- Upright wall between two player bays in a media cabinet.
- Measured from the case's mid-depth, and up from the shelf on which it stands.
- Top: underside at 182. It has two slots on the centre line, 48 ahead and behind, each 8 wide, 16 long from front to rear and 16 deep. Here the top moves up to 2.5 mm over a year, and presses down with about 90 N under a television.
- Front rail: inner face 160 ahead, from 152 up to the top. A glued strip finishes the divider's front edge below it.
- Rear rail: 160 to 200 behind, from 152 up.
- Back sheet: 200 behind.
- Shelf: 18 thick, reachable from below with a screwdriver.
- Yearly need: 3,000.

The divider has to stand firm on the shelf, yet let the top slide. Plywood 18 thick keeps its height as humidity changes, and leaves 5 of wood on each side of an 8 mm dowel in its edge.

It is 182 high, so it also props the top. It starts 0.5 behind the front rail. At the rear a notch 47 deep and 30.5 high lets the rear rail pass, with 0.5 to spare below it. The notch's corner has a 7 mm radius, which a router can cut, and the extra 7 of depth keeps that radius clear of the rail.

The top edge has two dowel holes, 16 deep. Dowels standing there hold the divider upright in the top's slots while the top moves. The lower edge has two pilot holes for 4 mm screws, driven up through the shelf, so neither screw shows in the bays.

CAD program (FreeCAD, mm):

```python
"""Divider."""

import FreeCAD as App
import Part
from FreeCAD import Vector

HEIGHT = 1070
TOP = 20
POST = 40
SIDE = 320
UPPER_RAIL, LOWER_RAIL, BASE_Z = 30, 40, 104
BOARD = 18  # shelves and divider
END_PLAY = 0.5  # between divider and rails
NOTCH_RADIUS = 7  # where the divider passes the rear rail
DOOR_HEIGHT = 700
GAP = 3
DOWEL = 8
DOWEL_DEPTH = 16
TOP_DOWEL_YS = (-48, 48)
SCREW, CUP_SCREW, LONG_SCREW = 3, 3.5, 4
PILOTS = {SCREW: 2, CUP_SCREW: 2.4, LONG_SCREW: 2.8}
LONG_PILOT_DEPTH = 27
DIVIDER_SCREW_YS = (-110, 130)
INNER_Y = SIDE / 2
REAR_Y = INNER_Y + POST
CASE_Z = HEIGHT - TOP
FLOOR_Z = BASE_Z + LOWER_RAIL
UNDER_BAY_Z = FLOOR_Z + DOOR_HEIGHT + 2 * GAP
BAY_FLOOR_Z = UNDER_BAY_Z + BOARD
BAY_HEIGHT = CASE_Z - UPPER_RAIL - BAY_FLOOR_Z

height = BAY_HEIGHT + UPPER_RAIL
front_y = REAR_Y - (SIDE + POST - END_PLAY)
notch_y = REAR_Y - POST - NOTCH_RADIUS
notch_z = height - UPPER_RAIL - END_PLAY

profile = Part.makePolygon([
    Vector(-BOARD / 2, y, z)
    for y, z in [
        (front_y, 0),
        (REAR_Y, 0),
        (REAR_Y, notch_z),
        (notch_y, notch_z),
        (notch_y, height),
        (front_y, height),
        (front_y, 0),
    ]
])
divider = Part.Face(profile).extrude(Vector(BOARD, 0, 0))

notch_corner = Vector(0, notch_y, notch_z)
notch_edges = [e for e in divider.Edges if (e.CenterOfMass - notch_corner).Length < 0.01]
divider = divider.makeFillet(NOTCH_RADIUS, notch_edges)

holes = [
    Part.makeCylinder(DOWEL / 2, DOWEL_DEPTH, Vector(0, y, height - DOWEL_DEPTH))
    for y in TOP_DOWEL_YS
]
holes += [
    Part.makeCylinder(PILOTS[LONG_SCREW] / 2, LONG_PILOT_DEPTH, Vector(0, y, 0))
    for y in DIVIDER_SCREW_YS
]

result = divider.cut(holes)
Part.show(result)
```
